A 2 kW grill is wired through an opening in its floor. This part closes the opening and lets in cooling air.

Datum: centre of the opening, x across, y to the rear, in mm.

1. The opening is 152 × 292 with 8 mm corner radii.
2. The floor has M5 threads at (±84, ±110).
3. Rubber feet, 25 in diameter and 12 high, stand on the same floor at (±86, 163) and (±108, -129). The cover must not run under them.
4. Air enters from below, but a 12 mm test finger must not.
5. It comes off with hand tools for repairs.
6. Indoor use on a counter that is wiped wet. 1,000 a year.

A flat piece of 1.5 mm stainless 304, laser cut, is enough, since it carries only itself and takes up little of the 12 mm under the floor.

At 184 × 310 mm it laps the opening by 16 mm at the sides and 9 mm at the ends. The screws then sit midway across the side laps, in 5.5 mm holes.

The rear feet decide the corners. A square corner at (92, 155) would lie 10 mm from a foot's centre, inside its 12.5 mm radius, and the foot would stand on the cover. A 30 mm corner radius leaves 2.4 mm of clearance and still laps the opening's rounded corner by 7.7 mm.

Air comes in through 24 slots of 40 × 4 mm, about 3,760 mm² in all. They are far narrower than the test finger.

CAD program (CadQuery, mm):

```python
"""Bottom cover."""

import cadquery as cq

T = 1.5  # thickness of the sheet
CLEAR = {3: 3.4, 4: 4.5, 5: 5.5, 6: 6.6}  # clearance holes of metric screws
COVER = (184, 310)
COVER_R = 30  # the cover's corners clear the rear feet
COVER_SCREWS = [(x, y) for x in (-84, 84) for y in (-110, 110)]
VENT, VENT_PITCH, VENT_COUNT = (40, 4), (50, 16), (3, 8)  # air comes in through the cover

cover = (
    cq.Workplane("XY")
    .rect(*COVER)
    .extrude(T)
    .edges("|Z")
    .fillet(COVER_R)
    .cut(cq.Workplane("XY").pushPoints(COVER_SCREWS).circle(CLEAR[5] / 2).extrude(T))
    .cut(cq.Workplane("XY").rarray(*VENT_PITCH, *VENT_COUNT).slot2D(*VENT).extrude(T))
)

result = cover
```
